- Job: the upright plate that joins two forks to the lifting carriage of a pallet stacker.
- Load: 11.8 kN, 600 mm in front of the plate, shared by both forks.
- Datum: x from the middle, z from the floor with the forks down. The front is flat, as pallets touch it.
- Forks: 170 wide, centred at x ±176, tops at z 90. They run on unbroken behind the plate, where their 12 mm side plates rise to z 265 and press on its back.
- With the forks down, the truck's support legs lie inside them, x 111 to 241 on either side and up to z 72.5. The plate must clear them.
- Two carriage arms, x 138 to 158 on either side, meet the back from z 90 to 505, and a bridge between them at z 265 to 290.
- A cable-chain anchor meets the back at x -340 to -285, z 348 to 356, a switch flag at x 226 to 246, z 240 to 320, and a wire arm at x 270 to 306, z 122 to 130.
- A junction box, 114 x 82, sits partly in the plate at x 62, z 350, with cable glands toward -x; M6 screws at x 27 and 97, z 412.
- An M18 sensor looks forward at x -178, z 272; its head, 64 across and 6 thick, lies against the front. A sensor plate takes M6 screws at x -295, z 65 and 105, and holds a distance sensor beside the plate, x -376 to -334, z 63 to 107.
- Keep 15 mm off the floor. Yearly need: 150.

Each fork brings 5.9 kN x 0.6 m = 3.5 kN m. I use 20 mm S355, laser-cut and welded to forks and arms.

Two notches, 172 wide and open at the bottom, let the forks pass through whole. The heel moment then goes through continuous steel and by pressure on the plate's back, not through a butt weld. Between and outside the notches, tongues reach down to z 22 and give the cheeks something to be welded to. These welds must end at z 52, as the bending stress is highest at the cheeks' lower edges, z 22. Notches of 170, exactly as wide as the forks, would leave no play for a welded fork, so they have 1 more a side.

The plate is 620 wide at the forks and narrows to 360 at its top, z 505, where only the arms need it. On the left it reaches x -340 for the chain anchor.

A window of 246 x 90 leaves 4 mm above and below the junction box, and its spare width lies on the side of the glands. The screws for box and sensor plate are tapped straight into the 20 mm.

Laid against a plain front, the head of the M18 sensor would stand 6 mm proud, where a load flush with its pallet strikes it. A recess, 66 across and 7 deep, sinks the head 1 mm below the front; 13 mm are left for the sensor's thread. The sensor must sit 7 mm further back for this, which I ask of its designer. That leaves 20 mm between its barrel and the mast, and its 4 mm cable, bent at a radius of 16, takes 18.

The part in CadQuery (millimetres):

```python
"""Carriage plate. Its back lies at y 830 and its front, toward the fork tips, at y 850.

FRONT and REAR are the truck's: the plate's front faces REAR.
"""

import cadquery as cq

STRIP = 4
HEAVY = 20
TRACK = 176
HEEL_Y = 850
FORK_HALF = 85
NOTCH_HALF = FORK_HALF + 1  # play for a welded fork
FORK_TOP = 90
FORK_LOW = 22
CARRIAGE_BACK, CARRIAGE_HALF, CARRIAGE_TOP = HEEL_Y - HEAVY, 310, 505
WINDOW_Z = 350
CHAIN_Z = 356
PALLET_SENSOR_X, PALLET_SENSOR_Z = -178, 272
RANGE_SENSOR_Z = 85
SENSOR_D = 18
SENSOR_RECESS = (66, 7)  # diameter and depth: sinks the sensor's head, 64 across and 6 thick
FRONT = cq.Workplane("XZ", origin=(0, CARRIAGE_BACK, 0))
REAR = cq.Workplane("ZX", origin=(0, HEEL_Y, 0))
SIDES = (1, -1)

SCREW_D = 6
BOX_HOLES = [(62 + s * 35, WINDOW_Z + 62) for s in SIDES]
RANGE_PLATE_HOLES = [(15 - CARRIAGE_HALF, RANGE_SENSOR_Z + s * 20) for s in SIDES]

# x, z and radius of each corner
CORNERS = [
    (CARRIAGE_HALF, FORK_LOW, 8),
    (CARRIAGE_HALF, 290, 30),
    (180, CARRIAGE_TOP, 20),
    (-180, CARRIAGE_TOP, 20),
    (-262, CHAIN_Z + 14, 10),
    (-340, CHAIN_Z + 14, 8),
    (-340, 150, 20),
    (-CARRIAGE_HALF, 110, 20),
    (-CARRIAGE_HALF, FORK_LOW, 8),
]

plate = (
    cq.Workplane("XZ", origin=(0, HEEL_Y, 0))
    .polyline([(x, z) for x, z, _ in CORNERS])
    .close()
    .extrude(HEAVY)
)
for x, z, radius in CORNERS:
    middle = (x, HEEL_Y - HEAVY / 2, z)
    plate = plate.edges("|Y").edges(cq.selectors.NearestToPointSelector(middle)).fillet(radius)

window = (
    cq.Workplane("XZ", origin=(0, HEEL_Y, WINDOW_Z))
    .rect(246, 90)
    .extrude(HEAVY)
    .edges("|Y")
    .fillet(10)
)

# the forks pass through
notches = (
    cq.Workplane("XZ", origin=(0, HEEL_Y, 0))
    .pushPoints([(s * TRACK, FORK_TOP / 2) for s in SIDES])
    .rect(2 * NOTCH_HALF, FORK_TOP)
    .extrude(HEAVY)
)

result = (
    plate.cut(notches)
    .cut(window)
    .copyWorkplane(FRONT)
    .pushPoints(BOX_HOLES + RANGE_PLATE_HOLES)
    .hole(SCREW_D)
    .copyWorkplane(REAR)
    .pushPoints([(PALLET_SENSOR_Z, PALLET_SENSOR_X)])
    .cboreHole(SENSOR_D, *SENSOR_RECESS)
)
```
